To float level after a change of equipment, a 59 kg underwater vehicle carries six movable weights (360 a year) on a flat keel, 40 mm wide, with a row of 4.5 mm holes 20 mm apart along its middle. Its centre of mass lies 8 mm below its centre of buoyancy, and moving one weight by one hole should change the pitch by no more than 0.4°, while removing all six should give back at least 0.7 kg. Electronics begin 24 mm above the keel, cables run 25 mm to either side of its middle, and the compartment is dry but may see a little salt water.

Pitch change is the weight's moment over the vehicle's: m × 20 / (59 × 8). The 0.4° limit allows about 165 g, and 0.7 kg from six pieces asks for at least 117 g.

A brass block of 39.5 × 40 × 10 mm weighs 132 g after drilling, which gives 0.3° per hole and 0.79 kg in all. Aluminium of that size would weigh 42 g. Lead is denser but creeps under a nut, and plain steel rusts. Brass flat bar, 40 × 10 mm, needs only sawing and drilling.

Two 4.5 mm holes, 20 mm apart, match the keel, so two M4 screws stop the block from turning. Being 0.5 mm short of two pitches along the keel, the blocks can stand end to end with no hole lost. A full 40 mm would leave no gap: countersunk heads centre the screws in the keel, so the play in the blocks' own holes would let a row of six take at most 0.1 mm of overlength per block, and a saw cut can exceed that. The gap costs 2 g each. At 10 mm high they leave 14 mm for nuts and clearance below the electronics.

The part in CadQuery (millimetres):

```python
"""Trim weight."""

import cadquery as cq

CLEAR = {3: 3.4, 4: 4.5, 5: 5.5, 6: 6.6}
TRIM, TRIM_PITCH = (39.5, 40, 10), 20  # 0.5 short of two pitches: sawn blocks stand end to end

weight = (
    cq.Workplane("XY")
    .box(*TRIM, centered=(True, True, False))
    .faces(">Z")
    .workplane(origin=(0, 0, TRIM[2]))
    .rarray(TRIM_PITCH, 1, 2, 1)
    .hole(CLEAR[4])
)

result = weight
```
